End piece of a conveyor's side rail at the discharge. It carries one end of the drive roller and the gearmotor.

Datum: roller axis; depth from the rail's outer face.
- Rail end: 95 mm behind the axis, 25 mm thick, from 78 below to 107 above. M6 threads at depth 19, 32 above and below, with 8 mm locating pins that stand 6 mm out.
- Roller: 80 mm diameter; its end reaches depth 11. Belt 2 mm thick, its edge at depth 12.5, passing the rail's end 40 to 42 above and below.
- Bearing: 42 mm outside, 12 wide, mostly in a flange on the outer face. It must centre that flange. Shaft 25 mm.
- Flange: four M6 on a 110 mm circle, at 45 degrees to the level.
- A filler on the inner face in front of the roller: M5 threads 54 ahead, 30 above and below.
- Load: 0.8 kN of belt pull, 55 N m peak drive torque. 300 a year.

One piece has to close the wall, hold the bearing and leave room for the roller. At 300 a year I mill it from 6061 plate, 25 mm thick like the rail.

A recess 15 mm deep and 90 mm high, open at the front, takes roller and belt. The web left behind it is 10 mm thick. The peak torque puts only 55 / (4 x 0.055) = 250 N on each flange bolt, so M6 threads straight into the web will do.

The bearing sits 2 mm deep in the web and the rest in the flange, so its outer ring centres one on the other without a separate spigot. Behind it a 32 mm bore clears the shaft.

A 10 mm wall remains against the rail's end, for the two screws, with 8 mm seats round them for the pins. Grooves through this wall, 39 to 45 mm from the axis, let the belt's edge pass. The front corners are cut back and rounded, as people walk past.

The part in build123d (millimetres):

```python
"""Head block near. x = 0 is the crest hinge, 795 behind the roller axis, and the front is toward -x; y is the depth from the rail's outer face, and z = 0 is level with the roller axis."""

import math
from build123d import *

HEAD_RUN = 795  # crest to drive roller
RAIL_W, RAIL_UP, RAIL_DOWN = 25, 107, 78
WEB = 10  # what stands beside the belt's edge
GROOVE_LO, GROOVE_HI = 39, 45  # the belt's edges run in a groove, above and below
PORT_U = 19
PORT_Z = 32
DOWEL_D = 8
DOWEL_SEAT = 6.5
HEAD_RAIL = (-700, -62)
DRIVE_BEARING = (20, 27, 42, 12)  # 6004
SHOULDER_D = 32
FLANGE_T = 10
HEAD_END = -860
HEAD_FILLER_SCREWS = [(-54, -30), (-54, 30)]
DRIVE_PCD = 110
PILOT = 2
SIDES = (-1, 1)  # below, above


def polar(r, angle, centre=(0, 0)):
    return centre[0] + r * math.cos(math.radians(angle)), centre[1] + r * math.sin(math.radians(angle))


def bolt_circle(d, centre=(0, 0)):
    return [polar(d / 2, angle, centre) for angle in (45, 135, 225, 315)]


def side(y):
    """A sketch plane in x and z; a negative amount extrudes it toward +y."""
    return Plane.XZ.offset(-y)


def outline(*points, mode=Mode.ADD):
    """A polygon in the open sketch."""
    area = sum(a[0] * b[1] - a[1] * b[0] for a, b in zip(points, points[1:] + points[:1]))
    Polygon(*(points if area > 0 else points[::-1]), align=None, mode=mode)


def block(x0, x1, y0, y1, z0, z1, mode=Mode.ADD):
    with Locations(((x0 + x1) / 2, (y0 + y1) / 2, (z0 + z1) / 2)):
        Box(abs(x1 - x0), abs(y1 - y0), abs(z1 - z0), mode=mode)


def round_x(spots, d, x0, x1, mode=Mode.SUBTRACT):
    """Holes (or bosses) along x at the (y, z) spots, in the open part."""
    with Locations(*[((x0 + x1) / 2, y, z) for y, z in spots]):
        Cylinder(d / 2, abs(x1 - x0), rotation=(0, 90, 0), mode=mode)


def round_y(spots, d, y0, y1, mode=Mode.SUBTRACT):
    with Locations(*[(x, (y0 + y1) / 2, z) for x, z in spots]):
        Cylinder(d / 2, abs(y1 - y0), rotation=(90, 0, 0), mode=mode)


def turned(*profile):
    """A body of revolution about z, from (diameter, z) corners."""
    with BuildPart() as body:
        with BuildSketch(Plane.XZ):
            outline(*[(d / 2, z) for d, z in profile])
        revolve(axis=Axis.Z)
    return body.part


RAIL_PORTS = [(PORT_U, s * PORT_Z) for s in SIDES]


def dowel_seats(end, way):
    """Drilled round the screw ports from the joint face at x = end, in the open part."""
    with Locations(*[Plane((end, u, z), z_dir=(way, 0, 0)) for u, z in RAIL_PORTS]):
        add(turned((0, 0), (DOWEL_D, 0), (DOWEL_D, DOWEL_SEAT), (0, DOWEL_SEAT + 0.3 * DOWEL_D)), mode=Mode.SUBTRACT)


def port_holes(end, way):
    """For the screws and spring pins, in the flange that stands at a rail's end."""
    round_x(RAIL_PORTS, 6.6, end, end + way * FLANGE_T)
    dowel_seats(end, way)


def belt_grooves(x0, x1):
    for s in SIDES:
        block(x0, x1, WEB, RAIL_W, s * GROOVE_LO, s * GROOVE_HI, Mode.SUBTRACT)


def at_drive(*spots):
    return [(x - HEAD_RUN, z) for x, z in spots]


pcd = DRIVE_PCD
pilot = PILOT

start, axis = HEAD_RAIL[0], (-HEAD_RUN, 0)
with BuildPart() as body:
    with BuildSketch(side(0)) as flat:
        outline((start, -RAIL_DOWN), (start, RAIL_UP), (10 - HEAD_RUN, RAIL_UP), (HEAD_END, 55), (HEAD_END, -50), (10 - HEAD_RUN, -RAIL_DOWN))
        fillet([v for v in flat.vertices() if v.X < start], 8)
    extrude(amount=-RAIL_W)
    block(HEAD_END, start - FLANGE_T, WEB, RAIL_W, -GROOVE_HI, GROOVE_HI, Mode.SUBTRACT)  # for the roller
    belt_grooves(start - FLANGE_T, start)
    port_holes(start, -1)
    round_y([axis], SHOULDER_D, 0, WEB)
    round_y([axis], DRIVE_BEARING[2], 0, pilot)  # the bearing centres its housing
    round_y(bolt_circle(pcd, axis), 6, 0, WEB)
    round_y(at_drive(*HEAD_FILLER_SCREWS), 5, 0, WEB)  # M5

result = body.part
```
